A small displacer of phenolic laminate holds a bed of bismuth shot, 245 g, through which helium flows to and fro 72 times a minute. Your part closes its lower end, at about 20 K, and must keep the bed in place while it lets the gas out sideways.

Heights are from the displacer's lower end. It has an M26 x 1 thread, 10 mm deep, and above that a 25 mm bore. Six radial holes of 2.5 mm are centred at 16 mm. A porous filter disc, 25 mm across and 2 mm thick, must rest with its underside at 17.5 mm.

The displacer comes within 1 mm of the cylinder's floor, so nothing may project below it. Idle gas volume costs cooling; the stroke sweeps only 19.3 cm³. Gas and shot push on the plug with less than 80 N. It is opened only to renew the filling. Plan for 300 a year.

I make the plug of phenolic laminate, like the displacer, so both shrink alike on the way to 20 K and the thread keeps its fit. It is turned and threaded from rod.

The thread is 8 mm long. Above it a plain body, 24.4 mm across, goes on up to 14.5 mm, just below the radial holes. It is there to fill space: a plug that ended with its thread would leave another π/4 × 2.44² × 0.65 = 3.0 cm³ of idle gas, 16% of the swept volume.

From there a post, 9 mm across, rises 3 mm and holds the filter disc at 17.5 mm. The ring of space round the post collects gas from the disc and leads it to the 2.5 mm holes, which lie within its height. Even 80 N on the post gives only 80 / 64 mm² = 1.3 MPa.

Two holes, 3 mm across and 4 mm deep, take a pin spanner, since a head would strike the floor.

Nothing stops the plug in its thread, which runs 2 mm deeper than the plug's own. So it is screwed in until it is flush with the displacer's end, and locked there with a dab of epoxy on the thread, which the spanner breaks when the filling is renewed. Unlocked, it could work loose, and a single turn out would take up the 1 mm to the floor.

The model, in FreeCAD:

```python
"""Displacer plug."""

import FreeCAD as App
import Part
from FreeCAD import Vector
from math import cos, radians, sin

PACK_2_D = 25
PLENUM_2_H = 3
PLUG_THREAD, PLUG_L, PLUG_TOP, PLUG_POST, PLUG_PCD, PLUG_PEG = (26, 1), 8, 14.5, 9, 14, (3, 4)
PACK_2_Z = PLUG_TOP + PLENUM_2_H


def circle(pcd, angles):
    return [(pcd / 2 * cos(radians(a)), pcd / 2 * sin(radians(a))) for a in angles]


PLUG_AT = circle(PLUG_PCD, (0, 180))


def disc(d, z0, z1, at=(0, 0)):
    return Part.makeCylinder(d / 2, z1 - z0, Vector(at[0], at[1], z0))


p = disc(PLUG_THREAD[0], 0, PLUG_L)
p = p.makeChamfer(0.6, [e for e in p.Edges if isinstance(e.Curve, Part.Circle)])
p = p.multiFuse([
    disc(PACK_2_D - 0.6, 0, PLUG_TOP),
    disc(PLUG_POST, 0, PACK_2_Z),  # holds the filter disc off, over a plenum
]).removeSplitter()
for at in PLUG_AT:
    p = p.cut(disc(PLUG_PEG[0], 0, PLUG_PEG[1], at))  # for a pin spanner

result = p
Part.show(result)
```
